- Connects the output gear of a micro RC servo to its position sensor, without play and in one angular position only.
- Heights from the underside of the deck between them, in mm.
- Sensor rotor: D-shaped hole, 1.0 diameter, flat 0.3 from the axis, from −1.5 to −0.1.
- Deck: 0.6 thick. The shaft runs in it and is the output's lower bearing.
- A passing wheel comes within 0.56 of the axis between 0.8 and 1.5.
- An idling plastic gear turns on the shaft from 1.7 to 3.7, at 1,100 rpm.
- Output gear: moulded socket from 3.73 to 6.7, pressed on from above.
- Greased, in damp air at times. 200,000 a year.

Two different fits meet on one axis: a 1.0 mm hole in the rotor and a slim shank above it. At 0.6 mm diameter the shank clears the passing wheel by 0.26 mm.

A headed part suits that shape and the volume: one blow extrudes the shank from stainless wire, the next forms the head. Both diameters are then ground, because deck and idling gear run on the shank with only 0.01 mm of play.

The head is 1.01 mm across and 0.8 mm high, with a flat 0.305 mm from the axis, so it presses into the rotor's D all round. It is too big for the deck's bore and can't pull through.

The top 1.8 mm has a flat 0.2 mm from the axis, on the same side as the head's. Gear and sensor therefore fit in one position only. A knurl would grip too, but at any angle. Small chamfers start both presses.

The model, in CadQuery:

```python
"""Potentiometer shaft, head down. Z = 0 is the head's lower end, 0.9 below the underside of the deck.

One flat at each end, both on one side: sensor rotor and output gear go together in one way only.
"""

import cadquery as cq

PRESS = 0.01
Z_DECK, DECK_T = 12.1, 0.6
Z_UNDER_DECK = Z_DECK - DECK_T
END_PLAY = 0.1
POT_HOLE, POT_HOLE_FLAT = 1.0, 0.3  # with the wiper at mid-track the flat faces the terminals
SHAFT_D, Z_SHAFT_TOP, SHAFT_FLAT, SHAFT_FLAT_L, SHAFT_CHAMFER = 0.6, 18.2, 0.2, 1.8, 0.08  # flats are measured from the axis
SHAFT_HEAD_D, SHAFT_HEAD_FLAT, SHAFT_HEAD_H = POT_HOLE + PRESS, POT_HOLE_FLAT + PRESS / 2, 0.8
Z_SHAFT = Z_UNDER_DECK - END_PLAY - SHAFT_HEAD_H

length = Z_SHAFT_TOP - Z_SHAFT
shaft = (
    cq.Workplane("XY")
    .circle(SHAFT_HEAD_D / 2)
    .extrude(SHAFT_HEAD_H)
    .faces(">Z")
    .workplane()
    .circle(SHAFT_D / 2)
    .extrude(length - SHAFT_HEAD_H)
    .faces("<Z or >Z")
    .edges()
    .chamfer(SHAFT_CHAMFER)
)
for flat, z, height in (SHAFT_HEAD_FLAT, 0, SHAFT_HEAD_H), (SHAFT_FLAT, length - SHAFT_FLAT_L, SHAFT_FLAT_L):
    shaft = shaft.cut(
        cq.Workplane("XY")
        .box(SHAFT_HEAD_D, SHAFT_HEAD_D, height, centered=(False, True, False))
        .translate((flat, 0, z))
    )

result = shaft
```
